Where a robot joint's cable comes out of its hollow hub, it must be led onto the fork's arm and held there. Datum: the hub's axis is y, and x runs along the arm.

- Arm: sheet from y = 19.3 to 21.8, with a slot 10 mm wide, open at the tip, round end at x = 24.4.
- Idler disc under the arm: 20.5 mm across, joined to the arm after this part is in.
- Servo case, which turns under the arm: y = 17.
- Loose liner in the hub: flange 9.2 mm across, top at y = 19.4. This part must keep it from coming out.
- Cover over the arm: inside face at y = 24.4.

Three cores of 2.1, 1.6 and 2.1 mm lie side by side. Hold them from x = 17.7 onward, which sets their free length. The joint turns 90° each way, and no movement may pass beyond the grip. The cores go in by hand, without tools, and come out again for service. 72 a year.

The grip needs lips that spring and a surface that is kind to cable, in a shape with undercuts. Sintered PA12 gives the lips and the undercuts without tooling. Its surface comes out grainy, so the clips are tumbled until the saddle, on which the cores move, is smooth.

The clip lines the slot with 0.1 mm of play a side. A flange below the arm and a bar above it, both 12.6 mm wide, hold the sheet between them. The flange starts at x = 10.75, just beyond the idler's rim, so once the idler is on, the clip can't slide back out. The flange is 1.2 mm thick and stays 1.1 mm off the servo.

The bar is 3.5 mm long, centred on x = 19.4, with three grooves 3.1 mm apart. Each is 0.1 mm narrower than its core, with a mouth 0.4 mm narrower, so the core snaps in and stays. The bar ends at y = 24.2, under the cover.

Toward the hub, a curved saddle lifts the cores from y = 20.1 to 22 over 11 mm. A step beside it stands 0.3 mm over the liner's flange and keeps it down.

The model, in build123d:

```python
"""Lead clip. It lines the slot of the idler's arm, keeps the hub's liner down, and grips each core in a groove of its own. The idler's rim keeps it in."""

from build123d import *

LINK = 70
FLATS = 52
WALL = 1.6
FIT = 0.2  # printed pocket round a metal part
RUN = 0.5  # between shells that move past each other
HORN_D = 20.5
HORN_SPAN = 38
HUB_BORE = 8
HUB_SUNK = 0.1
HUB_TOP = HORN_SPAN / 2 - HUB_SUNK
IDLER_FLOAT = 0.6  # outward along its hub
SHEET = 2.5
ARM_W = 24
FORK_PLAY = IDLER_FLOAT / 2  # the fork slides onto its joint with this, and the idler follows its arm over the scatter of 0.3 in the fork's bends
IDLER_FACE = HORN_SPAN / 2 + FORK_PLAY
ARM_OUT = IDLER_FACE + SHEET
LEAD_SLOT = 10
LEAD_SLOT_END = 24.4
POWER_D = 2.1
PAIR_D = 1.6
CORES = {"24 V": (POWER_D, 1), "data": (PAIR_D, 0), "0 V": (POWER_D, -1)}
SQUEEZE, LIP = 0.1, 0.2  # a groove is so much narrower than its core, and has a lip on each side
CLIP_L, CLIP_W, CLIP_WALL, CLIP_LANE = 3.5, 12.6, 1.2, 3.1
CLIP_PLAY, SADDLE_L, SADDLE_NOSE = 0.1, 11, 0.8
CLIP_FACE = ARM_OUT + FIT
CLIP_X, CLIP_Y = LEAD_SLOT_END - LEAD_SLOT / 2, CLIP_FACE + CLIP_PLAY + POWER_D / 2  # where it holds the cores
LINER_FLANGE_D = 9.2
LINER_FLANGE_T = 0.5
LINER_PLAY = 0.3
FROM_LEFT = (Align.MIN, Align.CENTER)


def side(y):
    """The plane across y, with u along x and v along z; what is drawn on it is extruded outward by a negative amount."""
    return Plane.XZ.offset(-y)


end, nose = LEAD_SLOT_END - CLIP_PLAY, LINER_FLANGE_D / 2 + RUN
with BuildPart() as clip:
    with BuildSketch(side(IDLER_FACE)):  # lining
        with Locations((end - ARM_W, 0)):
            SlotOverall(2 * ARM_W, LEAD_SLOT - 2 * CLIP_PLAY)
        with Locations((-HUB_BORE / 2, 0)):
            Rectangle(LINK, ARM_W, align=FROM_LEFT, mode=Mode.INTERSECT)
    extrude(amount=IDLER_FACE - CLIP_FACE)
    with BuildSketch(Plane.XY):  # saddle over which the cores leave the hub
        with BuildLine():
            Polyline((nose, IDLER_FACE + SADDLE_NOSE), (nose, IDLER_FACE), (-HUB_BORE, IDLER_FACE), (-HUB_BORE, CLIP_FACE), (nose + SADDLE_L, CLIP_FACE))
            TangentArc((nose + SADDLE_L, CLIP_FACE), (nose, IDLER_FACE + SADDLE_NOSE), tangent=(-1, 0))
        make_face()
    extrude(amount=HUB_BORE / 2, both=True, mode=Mode.SUBTRACT)
    with Locations((nose, HUB_TOP + LINER_FLANGE_T + LINER_PLAY, 0)):  # step over the liner's flange
        Box(ARM_W, SHEET, ARM_W, align=(Align.MAX, Align.MAX, Align.CENTER), mode=Mode.SUBTRACT)
    with Locations((end, IDLER_FACE, 0)):  # flange under the arm
        Box(end - HORN_D / 2 - RUN, CLIP_WALL, CLIP_W, align=(Align.MAX, Align.MAX, Align.CENTER))
    with BuildSketch(Plane.YZ.offset(CLIP_X)):  # bar over the arm; each core snaps in past two lips
        with Locations((CLIP_FACE, 0)):
            Rectangle(FLATS / 2 - WALL - FIT - CLIP_FACE, CLIP_W, align=FROM_LEFT)
        for d, hand in CORES.values():
            with Locations((CLIP_Y, -hand * CLIP_LANE)):
                Circle((d - SQUEEZE) / 2, mode=Mode.SUBTRACT)
                Rectangle(POWER_D, d - 2 * LIP, align=FROM_LEFT, mode=Mode.SUBTRACT)
    extrude(amount=CLIP_L / 2, both=True)

result = clip.part
```
